- Cools one chip on a network switch's board; the same part serves an 8 W chip and two of 4 W, so 24,000 a year.
- Datum: board top, the chip's middle; y along the air, mm.
- Chip up to 21 square and 2.2 high, with a soft pad 16 x 16 x 1 on it.
- Two push pins, shank 3, at y ±22. Their heads, 6 wide, stop with the underside at height 12.2. Each carries a spring 5 wide, 10 long when free, 1.5 N/mm, which should press with 5 to 7 N.
- Neighbouring sinks are 39 apart in x. A hood's roof lies at height 35.6.
- Slow forced air, up to 60 °C when it is warm.
- Base at most 30 K above the air at 8 W.

With 24,000 a year and air along one axis, a sawn extrusion in 6063-T6 is the cheapest way to fin area. It is black anodised.

The pad's top is at height 3.2. A base 3 mm thick then leaves 6 mm under the pin heads, so each spring is pressed 4 mm and gives 6 N. Eight fins, 27 mm high, end 2.4 mm below the hood. The sink is 36.4 mm wide and leaves 2.6 mm to its neighbour.

The pins stand in the middle, so that gap is 6.8 mm at the root and clears the 6 mm heads. The other fins are 4.4 mm apart, tapering from 1.6 to 1.2 mm, with gaps of about 3 mm that an extrusion die can bear.

At 60 mm long the fins have 8 x 2 x 27 x 60 = 25,900 mm². With 20 W/m²K, my estimate for slow air, 8 W raises them 8 / (20 x 0.0259) = 15 K. That is still to be tested.

The model, in CadQuery:

```python
"""Heat sink. An extrusion with its fins along the air's way; z = 0 is its underside, 3.2 above the board's top"""

import cadquery as cq

SCREW_HOLE = 3.2
SINK_L, SINK_BASE, FIN_H, FIN_ROOT, FIN_TIP = 60, 3, 27, 1.6, 1.2
FIN_X = [s * (4.2 + i * 4.4) for s in (-1, 1) for i in range(4)]  # the pins stand in the middle gap
PIN_Y = (-22, 22)


def sink_profile():
    points = []
    for x in sorted(FIN_X, reverse=True):
        points += [(x + FIN_ROOT / 2, SINK_BASE), (x + FIN_TIP / 2, SINK_BASE + FIN_H), (x - FIN_TIP / 2, SINK_BASE + FIN_H), (x - FIN_ROOT / 2, SINK_BASE)]
    return [(points[0][0], 0), *points[1:-1], (points[-1][0], 0)]


sink = (
    cq.Workplane("XZ")
    .polyline(sink_profile())
    .close()
    .extrude(SINK_L / 2, both=True)
    .edges("|Y")
    .fillet(0.5)
)
sink = (
    sink.copyWorkplane(cq.Workplane("XY", origin=(0, 0, SINK_BASE)))
    .pushPoints([(0, y) for y in PIN_Y])
    .hole(SCREW_HOLE)
)

result = sink
```
